When the lid of a pool robot is shut, dirty water must not slip over the edge of the debris basket below it. The basket's edge is a flat lip 2.5 mm wide; its outer line is a trapezoid with rounded corners, 170 mm wide in front, 148 mm behind and 113 mm from front to rear; the corners have a radius of 10 mm in front and 14 mm behind. The seal goes into a groove in the lid's underside, 6.6 mm wide and 0.5 mm deep, which follows the lip and whose floor stands 3.5 mm above it. The basket can sit half a millimetre off to any side, the latched lid may rise 0.7 mm at the front, the owner shuts it with one hand, and 60,000 are needed a year for chlorinated water.

The gap varies and the closing force is a hand's push, so the seal has to be soft and thick. I take self-adhesive foam sheet, 5 mm thick, and die-cut it as one closed ring that is stuck to the lid. There it stays out of the way when the basket is lifted. The foam is soft closed-cell EPDM, which does not soak up water and stands the chlorine.

In the 3.5 mm gap the foam is squeezed by 1.5 mm. If the front of the lid rises by 0.7 mm, 0.8 mm of squeeze is left. A sheet of 4 mm would have lost contact there.

The band is 6 mm wide. It covers the 2.5 mm lip with 1.7 mm to spare outside and 1.8 mm inside, so a basket that sits half a millimetre off still meets foam all round. The ring follows the lip's trapezoid and rounded corners, without a joint that could leak.

The model, in build123d:

```python
"""Basket seal. Self-adhesive foam under the lid: no dirt passes over the basket's edge.
z points up from the face that meets the lip; y runs rearward from the robot's front axle, and the lip's front edge lies at y = 134."""

import math
from build123d import *

SEAL_THICK = 5
RIM_CREST = ((85, 134, 10), (74, 247, 14))


def spot(axis, u, v, w):
    """The point w along an axis; u and v are the two other coordinates in the order x, y, z."""
    return Vector({"x": (w, u, v), "y": (u, w, v), "z": (u, v, w)}[axis])


def symmetric(half):
    """The whole outline from its half on u >= 0."""
    return [*half, *((-p[0], *p[1:]) for p in half[::-1] if p[0])]


def grown(points, by):
    """A closed outline of corners (u, v) or (u, v, radius), moved outward."""
    ring = [Vector(p[0], p[1]) for p in points]
    turn = math.copysign(1, sum(a.cross(b).Z for a, b in zip(ring, ring[1:] + ring[:1])))
    out = []
    for k, p in enumerate(points):
        a, b = (ring[k] - ring[k - 1]).normalized(), (ring[(k + 1) % len(ring)] - ring[k]).normalized()
        moved = ring[k] + Vector(a.Y + b.Y, -a.X - b.X) * (turn * by / (1 + a.dot(b)))
        r = p[2] if len(p) > 2 else 0
        out.append((moved.X, moved.Y, r and max(r + by * math.copysign(1, turn * a.cross(b).Z), 0.3)))
    return out


def closed(corners):
    """A wire through corners, each one point or the three points of an arc."""
    edges = []
    for corner, following in zip(corners, corners[1:] + corners[:1]):
        if len(corner) == 3:
            edges.append(Edge.make_three_point_arc(*corner))
        edges.append(Edge.make_line(corner[-1], following[0]))
    return Wire(edges)


def outline(axis, points, w, grow=0):
    """The sketch of a closed outline with rounded corners."""
    points = grown(points, grow)
    ring, corners = [spot(axis, u, v, w) for u, v, _ in points], []
    for k, (p, (_, _, r)) in enumerate(zip(ring, points)):
        a, b = (ring[k - 1] - p).normalized(), (ring[(k + 1) % len(ring)] - p).normalized()
        half = math.acos(a.dot(b)) / 2
        reach = r / math.tan(half)
        corners.append((p + a * reach, p + (a + b).normalized() * (r / math.sin(half) - r), p + b * reach) if r else (p,))
    return closed(corners)


SEAL_OUTSIDE, SEAL_INSIDE = grown(symmetric(RIM_CREST), 1.7), grown(symmetric(RIM_CREST), -4.3)

with BuildPart() as seal:
    with BuildSketch():
        add(Face(outline("z", SEAL_OUTSIDE, 0)))
        add(Face(outline("z", SEAL_INSIDE, 0)), mode=Mode.SUBTRACT)
    extrude(amount=SEAL_THICK)

result = seal.part
```
